- Holds four contacts, in one plane, inside a connector's housing. Thirty a product, 6,000,000 a year.
- Datum: y = 0 at the product's mouth, z = 0 midway between two module cards.
- Contacts: 0.2 thick, 0.6 wide. They enter at the front at z = 6.95, 4.95, -4.95 and -6.95, and turn down at y = 58.15, 55.95, 53.75 and 51.55. Between z = -11.15 and -12.25 each steps 0.55 towards the mouth, so the tails stand at y = 57.60, 55.40, 53.20 and 51.00. The board lies at z = -12.65.
- The first and last carry data, paired with the next carrier's at 0.80 pitch, and want 100 ohms a pair.
- Housing, loaded from behind: guide 0.82 wide with its ceiling at z = 11.00, from y = 56 back, open above in front of that; a foot recess 1.06 high at z = -11.3, y = 48 to 49; a central pocket 6.5 high at y = 43; a rear cover at y = 60.45.
- Pressing the tails into the board pushes up with 44 N. It must not back out afterwards.
- V-0, -40 to 85 °C.

Long thin legs would buckle as their tails are pressed in, so the plastic is moulded round them. PPS-GF40 is stiff and fills a wall of 0.78. That thickness leaves 0.02 to the next carrier.

The top edge, at z = 10.97, bears on the guide's ceiling behind the latch: 44 / (0.78 × 3.67) = 15 MPa. A peg 1 square fits the foot recess, and a spur 6.45 high fits the central pocket, so the wafer is held at top, foot and front.

An arm 0.8 high and 6.2 long is cut free in the top edge. Its barb dips 0.32 under the ceiling and springs up in front of it. The strain is 1.5 × 0.8 × 0.32 / 6.2² = 1.0%, high for a glass-filled plastic, so snapping in needs a test.

The mould's clamp pins leave windows of 1.5 over the contacts. They are 2.1 apart on the two data contacts, where air raises the impedance, and 6.3 apart on the others.

The model, in CadQuery:

```python
"""Wafer A. Moulded round the four contacts of one lead frame. Its spur sits in the housing's nose, and its top edge bears on the roof."""

import cadquery as cq

T = 0.25
GAP = 0.1
PLAY = 0.03
PORT_H = 8.95
BAND = 6
DEPTH = 60.7
HALF_H = BAND / 2 + PORT_H + T
BACK = DEPTH - T  # inner face of the rear cover
BOARD_Z = -HALF_H - 0.45  # the board's surface
CARD_Z = BAND / 2 + 2.95
LEAD_IN = 0.3
ROWS = [(tier * CARD_Z, side) for tier in (1, -1) for side in (1, -1)]  # the card's height, and the row's side of it
RIB = 1
BODY_Y = 48
BODY_END = BACK - PLAY
WAFER_T = 0.78
WAFER_Y = BODY_Y + RIB + PLAY
SPUR_Y = 43
SPUR_H = 6.45
CEILINGS, FOOT_PEGS_Z = (11, 10.5), (-11.3, -9.5)  # of kinds A and B: A runs in a groove, B under the rib between two grooves
LATCH_Y, LATCH_L, LATCH_H, LATCH_BARB = 56, 6.2, 0.8, (1.2, 0.35)  # an arm in the top edge snaps in front of the housing's roof
AIR_D, AIR_PITCHES = 1.5, (2.1, 6.3, 6.3, 2.1)  # windows left by the mould's clamp pins; close-set on the data rows, they give 100 ohms
LEAD_T, LEAD_W, LEAD_R, BEAM_Z = 0.2, 0.6, 1.2, 1
RUN_Y, RUN_PITCH, STAGGER, ANKLE_Z = 58.15, 2.2, 0.55, BOARD_Z + 1.5  # a pair's legs run side by side, and part equally at the foot


def run_corner(row):
    card, side = ROWS[row]
    return RUN_Y - row * RUN_PITCH, card + side * BEAM_Z


def lead_run(row):
    """The middle line (y, z) of a row's contacts, from the wafer's face to the ankle."""
    y, z = run_corner(row)
    return (
        cq.Workplane("XY")
        .moveTo(WAFER_Y, z)
        .lineTo(y - LEAD_R, z)
        .tangentArcPoint((y, z - LEAD_R), relative=False)
        .lineTo(y, ANKLE_Z)
        .wire()
        .val()
    )


def tail_place(row, kind):
    return RUN_Y - row * RUN_PITCH + (STAGGER if kind else -STAGGER)


def make_lead(row, kind):
    """The moulded-in run and ankle of a contact. Row 0 is the highest; kind 0 belongs to wafer A, kind 1 to wafer B."""
    y, z = run_corner(row)
    tail_y, half = tail_place(row, kind), LEAD_W / 2
    return (
        cq.Workplane("YZ")
        .moveTo(WAFER_Y, z + half)
        .lineTo(y - LEAD_R, z + half)
        .tangentArcPoint((y + half, z - LEAD_R), relative=False)
        .lineTo(y + half, ANKLE_Z)
        .lineTo(tail_y + half, ANKLE_Z - 2 * STAGGER)
        .lineTo(tail_y + half, BOARD_Z)
        .lineTo(tail_y - half, BOARD_Z)
        .lineTo(tail_y - half, ANKLE_Z - 2 * STAGGER)
        .lineTo(y - half, ANKLE_Z)
        .lineTo(y - half, z - LEAD_R)
        .tangentArcPoint((y - LEAD_R, z - half), relative=False)
        .lineTo(WAFER_Y, z - half)
        .close()
        .extrude(LEAD_T / 2, both=True)
    )


kind = 0

foot, top, spur, hook = BOARD_Z + GAP, CEILINGS[kind] - PLAY, SPUR_H / 2, LATCH_Y - PLAY
slit_z = top - LATCH_H - WAFER_T / 2
peg_z = FOOT_PEGS_Z[kind]

outline = [
    (WAFER_Y, foot),
    (BODY_END, foot),
    (BODY_END, top),
    # barb of the latch
    (hook, top),
    (hook, top + LATCH_BARB[1]),
    (hook - LATCH_BARB[0], top),
    (WAFER_Y + LEAD_IN, top),
    (WAFER_Y, top - LEAD_IN),
    # spur
    (WAFER_Y, spur),
    (SPUR_Y + LEAD_IN, spur),
    (SPUR_Y, spur - LEAD_IN),
    (SPUR_Y, -spur + LEAD_IN),
    (SPUR_Y + LEAD_IN, -spur),
    (WAFER_Y, -spur),
    # foot peg
    (WAFER_Y, peg_z + RIB / 2),
    (WAFER_Y - RIB, peg_z + RIB / 2),
    (WAFER_Y - RIB, peg_z - RIB / 2),
    (WAFER_Y, peg_z - RIB / 2),
]
wafer = cq.Workplane("YZ").polyline(outline).close().extrude(WAFER_T / 2, both=True)

# latch arm
slit_r = WAFER_T / 2
slit = (
    cq.Workplane("YZ")
    .moveTo(hook, slit_z + 2 * RIB)
    .lineTo(hook, slit_z + slit_r)
    .lineTo(hook - LATCH_L + slit_r, slit_z + slit_r)
    .threePointArc((hook - LATCH_L, slit_z), (hook - LATCH_L + slit_r, slit_z - slit_r))
    .lineTo(hook + slit_r, slit_z - slit_r)
    .tangentArcPoint((hook + WAFER_T, slit_z), relative=False)
    .lineTo(hook + WAFER_T, slit_z + 2 * RIB)
    .close()
    .extrude(WAFER_T, both=True)
)
wafer = wafer.cut(slit)

for row, pitch in enumerate(AIR_PITCHES):
    run = lead_run(row)
    length = run.Length()
    count = int((length - 1.5 * AIR_D) / pitch) + 1
    places = [run.positionAt((AIR_D + i * pitch) / length).toTuple()[:2] for i in range(count)]
    windows = cq.Workplane("YZ").pushPoints(places).circle(AIR_D / 2).extrude(WAFER_T, both=True)
    wafer = wafer.cut(windows)

for row in range(len(ROWS)):
    wafer = wafer.cut(make_lead(row, kind))

result = wafer
```
